We need the hinge pin for a robot arm's elbow, 20 a year. It turns with the forearm inside a forked link.

Zero is the link's outer face, and depths run inward, mm. A ball bearing 25 × 52 × 15 lies at 0 to 15. Behind it the cheek's hole is 44 across and opens into the fork at 19.2. The forearm, 19.05 thick, starts at 22.2 and has a steel-lined bore of 20. A second bearing, 20 × 42 × 12, lies at 44.3 to 56.3, and a collar on the steel lining fills the 3 between the forearm and this bearing's inner ring. The pin goes in from zero, and a washer and M10 screw at its far end must clamp the forearm and the second bearing's inner ring. An angle sensor sits 1.5 outside zero and reads a magnet 6 across and 3 thick.

The actuator pulls with 3 kN, in a plane 26 outside zero. Outdoors, slow movement.

Because the pull lies outside the fork, it levers on the bearings. They are 42.8 mm apart, so the first takes 3 × 76.5 / 42.8 = 5.4 kN. At the forearm's face, 14.7 mm further in, that bends the pin with 79 Nm, or 100 MPa in a 20 mm section. 42CrMo4 carries that easily.

Counted from zero, the pin has a 25 mm seat, a short 31 mm shoulder for the first inner ring, a 40 mm flange 6 thick, then 20 mm to the end. The flange passes the 44 mm way and gives the forearm a broad face to be clamped on.

The pin is 55.3 mm long and stops 0.5 short of each bearing's outer face, so the washer presses on the ring and not on the pin. The M10 thread is 20 deep, and its drilled hole ends before the most loaded section. A pocket 1.5 deep leaves the magnet 0.5 mm from the sensor. I turn the pin, grind both bearing seats and blacken it.

The model, in build123d:

```python
"""Elbow pin. z = 0 is its end at the sensor, 0.5 inside the link's outer face, and z runs inward."""

from itertools import accumulate
from math import radians, tan
from build123d import *

T190 = 19.05
LEAD = 0.5  # lead-in on every turned corner
SLIP = 0.02
PITCH = {3: 0.5, 4: 0.7, 5: 0.8, 6: 1, 8: 1.25, 10: 1.5, 12: 1.75, 16: 2}
TAP_DRILL = {3: 2.5, 4: 3.3, 5: 4.2, 6: 5, 8: 6.8, 10: 8.5, 12: 10.2, 16: 14}
B6004 = (20, 42, 12)
B6205 = (25, 52, 15)
LINK_T = 63.5
MAGNET = (6, 3)
MAGNET_SEAT = 1.5
FORK_GAP = 3
FORK_W = T190 + 2 * FORK_GAP
CHEEK_T = (LINK_T - FORK_W) / 2
ELBOW_TAP = 20
ELBOW_PIN = [(B6205[0] - SLIP, B6205[2] - 0.5), (31, CHEEK_T + FORK_GAP - B6205[2] - 6), (40, 6), (B6004[0] - SLIP, T190 + FORK_GAP + B6004[2] - 0.5)]


def length_of(table):
    return sum(step[1] for step in table)


def outline(corners):
    """A polygon through (x, y) or (x, y, corner radius)."""
    with BuildSketch() as sketch:
        Polygon(*[c[:2] for c in corners], align=None)
        for x, y, r in (c for c in corners if len(c) == 3):
            fillet(sketch.vertices().sort_by_distance((x, y, 0))[0], r)
    face = sketch.face()
    return face if face.normal_at().Z > 0 else -face


def contour(table, inside=False):
    """(radius, z) along a turned table, with a chamfer on each corner that faces an end."""
    way, points = -1 if inside else 1, []
    sizes = [way * step[0] for step in table]
    for k, (step, top) in enumerate(zip(table, accumulate(s[1] for s in table))):
        r, bottom, c = step[0] / 2, top - step[1], step[2] if len(step) == 3 else LEAD
        low, high = (c * all(sizes[k] > s + 2 * c for s in others) for others in (sizes[:k], sizes[k + 1:]))
        points += [(r - way * low, bottom), (r, bottom + low)] if low else [(r, bottom)]
        points += [(r, top - high), (r - way * high, top)] if high else [(r, top)]
    return points


def section(outside, inside=None):
    """The half section of a turned piece, from z = 0 up."""
    bore = contour(inside, True) if inside else [(0, 0), (0, length_of(outside))]
    return Plane.XZ * outline(contour(outside) + bore[::-1])


def drill_depth(d, depth):
    return depth + 2.5 * PITCH[d]


def tapped(d, depth):
    """The cutter for a blind thread that goes down from z = 0, with the drill's run-out and point."""
    r, floor = TAP_DRILL[d] / 2, drill_depth(d, depth)
    with BuildPart() as cutter:
        revolve(Plane.XZ * outline([(0, 0), (d / 2, 0), (d / 2, -depth), (r, -depth), (r, -floor), (0, -floor - r * tan(radians(31)))]), Axis.Z)
    return cutter.part


def disc(d, z0, z1, at=(0, 0), mode=Mode.ADD):
    """A cylinder along z, in the open part."""
    with Locations((*at, (z0 + z1) / 2)):
        Cylinder(d / 2, abs(z1 - z0), mode=mode)


with BuildPart() as piece:
    revolve(section(ELBOW_PIN), Axis.Z)
    disc(MAGNET[0] + 0.1, 0, MAGNET_SEAT, mode=Mode.SUBTRACT)
    with Locations((0, 0, length_of(ELBOW_PIN))):
        add(tapped(10, ELBOW_TAP), mode=Mode.SUBTRACT)

result = piece.part
```
